- Seals the drain valve of a deep fryer against 3.5 L of cooking oil.
- Datum: the seat, a sharp metal edge 9.5 mm across at the top of a throat; the valve opens upward.
- Poppet: a 4 mm stem runs down through the throat from a head 12.5 mm across. Directly under the head the stem has a groove 3.2 mm in diameter and 1.9 mm long.
- As drawn shut, the head's underside is 1.5 mm above the seat; the seal's give sets where it really rests.
- The bore round the head is 15.5 mm.
- A spring pulls the poppet down with 4 N. The stem has up to 0.2 mm of sideways play.
- Always in oil, up to 190 °C; washed with the bowl.
- Must go on over the stem's lower end, without tools that could nick it.
- Quantity: 200,000 a year.

Constant contact with oil at 190 °C decides the material: FKM, pressed in a two-part mould that parts at the seal's back, so no flash line crosses the sealing face.

The sealing face is a 45° cone. On a round edge it centres itself, which takes up the stem's play, and 4 N is concentrated on a line 30 mm long. The cone is drawn to overlap the edge by 0.4 mm along the axis when shut, but no stop sets that depth. 4 N on 30 mm is 0.13 N/mm, which presses rubber with a modulus of about 6 MPa in by only some 0.1 mm, so the poppet comes to rest about 0.3 mm higher than drawn. That is a light squeeze, so leakage has to be tested.

The ring is 2.5 mm thick and as wide as the poppet's head, 12.5 mm, which backs it fully and leaves 1.5 mm to the bore all round.

Its 3.0 mm bore grips the 3.2 mm groove over 1.9 mm. Below that, a 0.6 mm step fits round the 4 mm stem, so the ring can't slide down. To go on, the bore stretches by a third, which FKM allows.

The part in CadQuery (millimetres):

```python
"""Valve seal, the way up that it works; z = 0 is its lower face, 1 mm below the seat when drawn shut."""

import cadquery as cq

SEAL_T = 2.5
SEAL_GRIP = 1.9
POPPET_D = 12.5
STEM_D = 4

CLIP_GROOVE = 3.2

bore, r, step = CLIP_GROOVE / 2 - 0.1, POPPET_D / 2, SEAL_T - SEAL_GRIP

result = (
    cq.Workplane("XZ")
    .polyline([
        (bore, step),
        (STEM_D / 2, step),
        (STEM_D / 2, 0),
        (r - SEAL_T + 0.4, 0),
        (r, SEAL_T - 0.4),
        (r, SEAL_T),
        (bore, SEAL_T),
    ])
    .close()
    .revolve(360, (0, 0, 0), (0, 1, 0))
)
```
